A ceramic block with a channel along its top carries fine contact needles. Something must spread the pull of two screws along the channel floor, so that the block stays down even if its cement fails.

Taking the middle of the channel floor as datum:
- The channel is 6.8 mm wide, with 0.4 mm radii at its roots, and the block is 48 mm long. The base below is 53 mm long.
- Two M3×20 button screws, heads 5.7 mm across, stand at y = ±21.5. Their threads begin 14.8 mm below the floor. The block's screw slots are 3.4 mm wide and open to its ends.
- Resin caps 2.3 mm high cover the heads and must stay 0.5 mm below the needle tips, which are 5 mm above the floor.
- A microscope looks up at the tips through a 3 × 32 mm slot in the block.
- 20 to 85 °C. Yearly need: 300.

A plastic strip would creep under the screw heads and let the block loosen, so this is aluminium 6061. It is milled from sheet, since 300 flat pieces a year repay no die.

The width is 6 mm. That is the flat floor between the two root radii, so a strip set central does not ride up on them and wedge the ceramic. At 50 mm long it covers the open screw slots completely, and it bears on 1.3 mm of ceramic at each side of them.

Thickness is a balance. The resin caps allow 2.2 mm at most. At 1.5 mm the M3×20 screws still have 3.7 mm in the thread, and the caps end 1.2 mm below the tips.

The middle has the same 3 × 32 mm slot as the block, to keep the view open, and the screw holes are 3.4 mm. Black anodising keeps the strip from glinting beside the tips.

The model, in build123d:

```python
"""Ring clamp."""

from collections import namedtuple
from build123d import *

SIGHT_W, SIGHT_L = 3, 32  # slot through which the head's tips are seen from the tester side
CLEAR = {2: 2.4, 3: 3.4}  # clearance holes, by thread
RAIL_Y = 38
RAIL_HOLES = (-33, -24, 0, 33)
CORNER_R = 1
OUTER_X = 21.6
SCREW_Y = 21.5
CLAMP_W, CLAMP_L, CLAMP_T = 6, 50, 1.5
Bar = namedtuple("Bar", "x width length screw_x near_r far_r")  # x runs from its row of tips toward the tails
OUTPUT_BAR = Bar(6.5, 14, 61, 5.5, CORNER_R, CORNER_R)
INPUT_BAR = Bar(4.5, 12, 56, 4.5, 5.5, 2.5)
SCREWS = {2: [(x, y) for y in (-RAIL_Y, RAIL_Y) for x in RAIL_HOLES],
          3: [(0, y) for y in (-SCREW_Y, SCREW_Y)],
          5: [(x, y) for x in (-OUTER_X - OUTPUT_BAR.screw_x, OUTER_X + INPUT_BAR.screw_x) for y in (-SCREW_Y, SCREW_Y)]}
width = CLAMP_W
length = CLAMP_L
radius = CORNER_R
thickness = CLAMP_T

with BuildPart() as plate:
    with BuildSketch():
        RectangleRounded(width, length, radius)
        SlotOverall(SIGHT_L, SIGHT_W, rotation=90, mode=Mode.SUBTRACT)
    extrude(amount=thickness)
    with Locations(SCREWS[3]):
        Hole(CLEAR[3] / 2)

result = plate.part
```
